A drive wheel's axle runs in two 6205 bearings, and something must keep their inner rings apart. The axle is 25 mm in diameter. The facing sides of the two rings are 10 mm apart, and their flat faces run from about 27 mm in diameter, where the rounded edge of the bore ends, to about 33 mm. Around the gap sits a stationary ring with a 45 mm bore, which the part mustn't touch.

It turns with the axle. When the wheel is shoved sideways, up to 1,000 N passes from one ring to the other. A lip seal keeps water out. The part has to slide on by hand when a fitter changes the bearings. Two per machine, 600 a year.

This is a plain ring, 10 mm long, and its length is what matters: the two end faces must be square and parallel, or they would tilt the bearings.

The bore is 25.1 mm, so it slides over the 25 mm axle without a press. The outside is 31 mm. That keeps the ring on the inner races' faces and leaves 7 mm all round to the stationary ring.

Inside its 0.3 mm chamfers each end is flat out to 30.4 mm, and the race's flat face begins at about 27 mm. They meet on about 153 mm², so 1,000 N presses with 6.5 MPa. Aluminium 6061 carries that easily and cuts fast. I turn it from tube, which leaves little to bore out, and face both ends. The chamfers keep burrs off the bearing faces.

CAD program (build123d, mm):

```python
"""Inner spacer."""

import math
from collections import namedtuple
from build123d import *

def anticlockwise(points):
    return points if sum(a[0] * b[1] - a[1] * b[0] for a, b in zip(points, points[1:] + points[:1])) > 0 else points[::-1]


def outline(points, outer=0, inner=0, grow=0):
    """A sketch through the points, grown by so much, with radii in its outer and inner corners."""
    ring = [Vector(*p) for p in anticlockwise([tuple(p) for p in points])]
    legs = [((p - ring[k - 1]).normalized(), (ring[(k + 1) % len(ring)] - p).normalized()) for k, p in enumerate(ring)]
    turns = [(p + Vector(a.Y + b.Y, -a.X - b.X) * (grow / (1 + a.dot(b))), a.cross(b).Z) for p, (a, b) in zip(ring, legs) if abs(a.cross(b).Z) > 1e-6]
    with BuildSketch() as sketch:
        Polygon(*(p for p, _ in turns), align=None)
        for radius, way in ((outer, 1), (inner, -1)):
            picked = [v for v in sketch.vertices() if any(turn * way > 0 and (Vector(v) - p).length < 1e-4 for p, turn in turns)]
            if radius and picked:
                fillet(picked, radius)
    return sketch.sketch


def lathe_line(steps, outside, edge):
    """The (radius, z) corners of a row of (diameter, from, to) steps, with a chamfer on each edge that stands out. A cone has two diameters."""
    line, ends = [], [d if isinstance(d, tuple) else (d, d) for d, _, _ in steps]
    for k, (_, z0, z1) in enumerate(steps):
        way, straight = 1 if outside else -1, ends[k][0] == ends[k][1]
        for end, z, next_to, along in ((0, z0, k - 1, 1), (1, z1, k + 1, -1)):
            r = ends[k][end] / 2
            drop = (r - ends[next_to][1 - end] / 2) * way if 0 <= next_to < len(steps) else math.inf
            line += [(r - way * edge, z), (r, z + along * edge)][::along] if straight and drop > 2 * edge else [(r, z)]
    return list(dict.fromkeys(line))


Turned = namedtuple("Turned", "outside inside edge", defaults=((), 0.5))


def turned(shape):
    """The half section of a turned piece, to revolve about z."""
    inside = lathe_line(shape.inside, False, shape.edge) or [(0, shape.outside[0][1]), (0, shape.outside[-1][2])]
    return Plane.XZ * outline(lathe_line(shape.outside, True, shape.edge) + inside[::-1])


INNER_SPACER = Turned([(31, 0, 10)], [(25.1, 0, 10)], 0.3)
shape = INNER_SPACER

with BuildPart() as piece:
    revolve(turned(shape), Axis.Z)

result = piece.part
```
